In a washer's tray, two of these press a 96-well plate against the far wall, so that the wells always lie in the same place.

Datum: the M3 screw hole in the tray's top face; distances towards the plate and up or down from that face.
- The plate's edge lies 11.6 to 11.7 mm away when it rests on the far wall, and up to 0.7 mm nearer while it is being put in.
- The plate's flange, which the spring must press, spans 3.6 to 6 mm below the face.
- A 9 mm through hole, centred 11 mm away, gives the spring room below the face.
- A moving arm passes 10 mm above the face.
- The plate is pushed in from above by hand: 5 N at most for the pair.
- Buffer and ethanol.
- Each washer has two pairs; 4,000 springs a year.

The plate moves the spring by 0.7 mm at rest and 1.4 mm at most, and the push must stay light, so the strip has to be long in a small space. It rises from the screw to a hump 6.4 mm above the face, then runs down a steep leg to a nose 4.1 mm below it, on the plate's flange. The arm clears the hump by 3.6 mm.

The leg slopes 15° from upright and starts about 10 mm from the screw, behind even a badly placed plate, so it leads the plate in. Below the nose a short tail turns back, which lets the plate out again.

The material is 301 spring strip, 0.3 x 6 mm, laser-cut and formed with inside radii of 1.2 mm, four times its thickness. I estimate 2 N sideways for each spring, to be tested. At the hump that gives 2 x 10.3 / 0.09 = 229 MPa at rest and twice that at most, still low for this steel.

The part in OpenSCAD (millimetres):

```openscad
// Plate spring. A hump whose sloping leg leads the plate in; its nose stands 0.7 into the plate's flange.

$fn = 96;

CLIP_T = 0.3;
CLIP_W = 6;
CLEAR = 3.4;  // clearance hole for M3
eps = 0.01;

function unit(v) = v / norm(v);
function polar(length, angle) = length * [cos(angle), sin(angle)];

// An arc about a centre, from an angle through a signed turn.
function arc(centre, r, from, turn) =
    let (steps = ceil($fn * abs(turn) / 360))
    [for (i = [0 : steps]) centre + polar(r, from + turn * i / steps)];

// One side of the sheet: way is 1 for the left of the middle line, -1 for the right.
function side(t, r, middle, way) =
    let (last = len(middle) - 1)
    [for (i = [0 : last])
        let (
            p = middle[i],
            a = unit(i > 0 ? p - middle[i - 1] : middle[1] - p),
            b = unit(i < last ? middle[i + 1] - p : p - middle[i - 1])
        )
        each (i == 0 || i == last
            ? [p + way * t / 2 * [-a[1], a[0]]]
            : let (
                s = sign(cross(a, b)),
                turn = s * acos(a * b),
                centre = p + unit(b - a) * (r + t / 2) / cos(turn / 2)
            )
            arc(centre, r + t / 2 - way * s * t / 2, atan2(a[1], a[0]) - s * 90, turn))
    ];

// The section of a sheet t thick along its middle line, with inside radius r.
module bent(t, r, middle) {
    left = side(t, r, middle, 1);
    right = side(t, r, middle, -1);
    polygon(concat(left, [for (i = [len(right) - 1 : -1 : 0]) right[i]]));
}

root = [-4.2, CLIP_T / 2];
hump = root + polar(9.5, 120);
nose = hump + polar(13.1, 255);
tail = nose + polar(3, 300);

difference() {
    rotate([90, 0, 0])
        linear_extrude(height = CLIP_W, center = true)
            bent(CLIP_T, 4 * CLIP_T, [[4.5, CLIP_T / 2], root, hump, nose, tail]);
    translate([0, 0, -eps])
        cylinder(d = CLEAR, h = CLIP_T + 2 * eps);
}
```
